An exoskeleton's arm turns about a link at the shoulder. This pin is the axle, and it also tells a sensor the angle.

Datum: the link's mid-plane on the axis; plus is outboard.
- The link is 19 wide with an 8 mm bore. An M4 set screw at its mid-plane holds the pin against turning and sliding.
- The arm's two ball bearings, bore 8, lie from 9.9 to 14.9 on each side. Each carries up to 250 N.
- Outboard, a potentiometer with a 4 mm D bore, 3.5 over the flat, lies from 18.3 to 20.4. Its flat faces the set screw. A cap leaves room to 25.
- Inboard, a guard seats against the pin's end at −16. Its M3 screw reaches 5 mm into the pin.
- The pin must come out for service, past sweat and dust.

Each unit has two; 10 a year.

Sweat and a sliding fit call for a stainless pin, and 303 turns cleanly. The load is small: each bearing's middle stands 2.9 mm off the link, so 250 N × 2.9 mm over 50 mm³ is 15 MPa.

The body is 7.97 mm in diameter and 32 mm long, so it slides through link and bearings by hand and ends at −16, where the guard seats. A flat 6 mm long and 0.5 mm deep at its middle gives the set screw a seat. A burr raised there stays below the full diameter, so the pin still comes out.

Outboard it steps down to a 3.97 mm stub, 7.3 mm long, which passes right through the sensor. The stub's flat is milled on the same side as the set screw's, so one clamping sets both and the sensor's zero follows from assembly.

The inner end has an M3 thread 7 mm deep. Chamfers of 0.4 mm lead the pin in.

The part in FreeCAD (millimetres):

```python
"""Lift pin. Here z = 0 is the shoulder under the stub, at +16 from the link's mid-plane; +z is outboard."""

import FreeCAD as App
import Part
from FreeCAD import Vector

CORE = {2.5: 2.05, 3: 2.5, 4: 3.3, 5: 4.2, 6: 5}
LEAD = 0.4  # lead-in chamfer of bores and pins
PIN_D, PIN_PLAY, PIN_FLAT = 8, 0.03, 0.5
STUB_D, STUB_FLAT, STUB_L, STUB_FLAT_START = 4, 1.5, 7.3, 1  # D bore of the potentiometers
GUARD_THREAD = 7
ARM_W = 32


def both(size):
    return -size / 2, size / 2


def block(x, y, z):
    return Part.makeBox(*(abs(b - a) for a, b in (x, y, z)), Vector(min(x), min(y), min(z)))


PIN_FLAT_L = 6


def joint_pin(length):
    """A pin from z = 0 down, with a flat for its set screw and a D stub for the sensor."""
    pin = Part.makeCylinder((PIN_D - PIN_PLAY) / 2, length, Vector(0, 0, -length))
    stub = Part.makeCylinder((STUB_D - PIN_PLAY) / 2, STUB_L)
    pin = pin.fuse(stub).removeSplitter()
    rims = [
        e for e in pin.Edges
        if isinstance(e.Curve, Part.Circle) and (e.Curve.Radius > STUB_D / 2 or e.Curve.Center.z > 1)
    ]
    pin = pin.makeChamfer(LEAD, rims)
    pin = pin.cut(block((STUB_FLAT, PIN_D), both(PIN_D), (STUB_FLAT_START, STUB_L)))
    return pin.cut(block((PIN_D / 2 - PIN_FLAT, PIN_D), both(PIN_D), [z - length / 2 for z in both(PIN_FLAT_L)]))


pin = joint_pin(ARM_W)
end = Vector(0, 0, -ARM_W)
pin = pin.cut(Part.makeCylinder(3 / 2, GUARD_THREAD, end))  # for the guard's screw
pin = pin.cut(Part.makeCylinder(CORE[3] / 2, GUARD_THREAD + 2, end))

result = pin
Part.show(result)
```
